In a pneumatic robot arm, a rolling drive ends in a 25 mm hub face with a 10 mm bore, four M4 threads on an 18 mm circle and a 3 mm pin, 8.75 mm off centre, that stands 3 mm proud. Twenty a year must carry the next module from there, and clamp the bearing ring, 28 mm across, that ends flush round the hub. A fixed ring of 34 mm bore reaches 2 mm above the hub face, its screw heads 3.7 mm. The module, 80 mm across with a 75 mm bore, sits at 26 mm; it has four radial M3 screws on the diagonals 5 mm above its seat, and a 3 mm clocking slot at 2.5 mm, a quarter turn clockwise from the pin. A cover hangs underneath on two 2.9 mm tapping screws, 27 mm either side of the axis, in line with the pin. The piece passes on 9 N m of torque and 22 N m of bending.

A cup on a stem does this: a narrow neck through the fixed ring, then a wide disc for the module. I turn it from 6061 bar and drill it in a jig.

The neck, 31 mm outside, narrows to 28 mm to clamp the bearing ring and clear the fixed one. Its end face is turned back inside 25.2 mm diameter, so that it meets the ring before the hub. A flat face would land on the hub and leave the ring loose: the drive's two bearing rings may each be 0.12 mm narrow, so that the end one lies up to 0.24 mm below the hub. Measure this drop on each hub, and turn the recess 0.02 mm deeper; the program has 0.14 mm, for a ring that lies 0.12 mm low. The screws pull the face down the last 0.02 mm, and the hub then takes the rest of their force, so that the thin ring doesn't bear it all. The module sits lower by about the ring's drop, here at 25.9 mm instead of 26. The neck's 26 mm bore just takes four 7 mm screw heads on the 18 mm circle, and a driver reaches them from the open end. At 22 N m the neck sees 22,000 / 1,480 mm³ = 15 MPa. The M4 screws, at 4 kN each, hold 4 × 4,000 × 0.15 × 9 mm = 21.6 N m by friction, over twice the torque, and the pin sets the angle. A short pilot centres the piece in the hub's bore.

The disc is 80 by 5 mm, with a 74.94 mm spigot 10 mm long for the module and two 3.2 mm holes for the cover. Six 13 mm holes take out 11 g.

CAD program (CadQuery, mm):

```python
"""Output flange. The rim that meets the bearing ring lies at z = 124, and the module's seat at z = 150."""

import cadquery as cq

ARM_D, MODULE = 80, 150
SPIGOT_D = 74.94
SPIGOT_BORE = 68
SPIGOT_L = 10
LOCK_Z, CLOCK_Z, CLOCK_D, CLOCK_SEAT = 5, 2.5, 3, 2.98  # radial screws, and a dowel with its reamed seat
LEAD = 0.5
SHAFT_D = 10
NOSE_TOP = 124
HUB_COLLAR_D, HUB_SCREW_R, HUB_PIN_R, PILOT_L = 28, 9, 8.75, 3
RING_DROP = 0.12  # how far the bearing ring lies below the hub face: measure it on each hub
RECESS_D, RECESS = 25.2, RING_DROP + 0.02  # in the end face, which so meets the ring before the hub
FLANGE_T, FLANGE_BORE, SHELL_SCREW_X = 5, 26, 27

FLANGE_FLOOR = NOSE_TOP + 4


def spigot_profile(z):
    """Outside, end and inside of a spigot that stands on the face at z."""
    r, top = SPIGOT_D / 2, z + SPIGOT_L
    return [(r, z), (r, top - LEAD), (r - LEAD, top), (SPIGOT_BORE / 2, top)]


PILOT_PROFILE = [(0, NOSE_TOP - PILOT_L), (SHAFT_D / 2 - LEAD, NOSE_TOP - PILOT_L), (SHAFT_D / 2 - 0.02, NOSE_TOP - PILOT_L + LEAD),
                 (SHAFT_D / 2 - 0.02, NOSE_TOP + RECESS), (RECESS_D / 2, NOSE_TOP + RECESS), (RECESS_D / 2, NOSE_TOP),
                 (HUB_COLLAR_D / 2, NOSE_TOP)]
FLANGE_PROFILE = [*PILOT_PROFILE, (HUB_COLLAR_D / 2, NOSE_TOP + 1), (15.5, NOSE_TOP + 2.5), (15.5, MODULE - FLANGE_T), (ARM_D / 2, MODULE - FLANGE_T),
                  (ARM_D / 2, MODULE),
                  *spigot_profile(MODULE), (SPIGOT_BORE / 2, MODULE), (FLANGE_BORE / 2, MODULE), (FLANGE_BORE / 2, FLANGE_FLOOR), (0, FLANGE_FLOOR)]

flange = cq.Workplane("XZ").polyline(FLANGE_PROFILE).close().revolve(360, (0, 0, 0), (0, 1, 0))

# Hub screws and pin, through the floor
flange = (
    flange.copyWorkplane(cq.Workplane("XY", origin=(0, 0, FLANGE_FLOOR)))
    .polarArray(HUB_SCREW_R, 45, 360, 4)
    .hole(4.5, FLANGE_FLOOR - NOSE_TOP)
    .pushPoints([(-HUB_PIN_R, 0)])
    .hole(CLOCK_D + 0.1, FLANGE_FLOOR - NOSE_TOP)
)

# Shell screws and large openings, through the flange
flange = (
    flange.copyWorkplane(cq.Workplane("XY", origin=(0, 0, MODULE)))
    .pushPoints([(SHELL_SCREW_X, 0), (-SHELL_SCREW_X, 0)])
    .hole(3.2, FLANGE_T)
    .polarArray(24.5, 90, 360, 2)
    .hole(13, FLANGE_T)
    .polarArray(24.5, 45, 360, 4)
    .hole(13, FLANGE_T)
)

# Radial holes in the spigot
wall = (SPIGOT_D - SPIGOT_BORE) / 2 + 0.5
lock_hole = cq.Workplane("YZ", origin=(SPIGOT_D / 2 - wall, 0, MODULE + LOCK_Z)).circle(3 / 2).extrude(wall)
for angle in (45, 135, 225, 315):
    flange = flange.cut(lock_hole.rotate((0, 0, 0), (0, 0, 1), angle))

clock_hole = cq.Workplane("XZ", origin=(0, SPIGOT_D / 2, MODULE + CLOCK_Z)).circle(CLOCK_SEAT / 2).extrude(wall)
flange = flange.cut(clock_hole)

result = flange
```
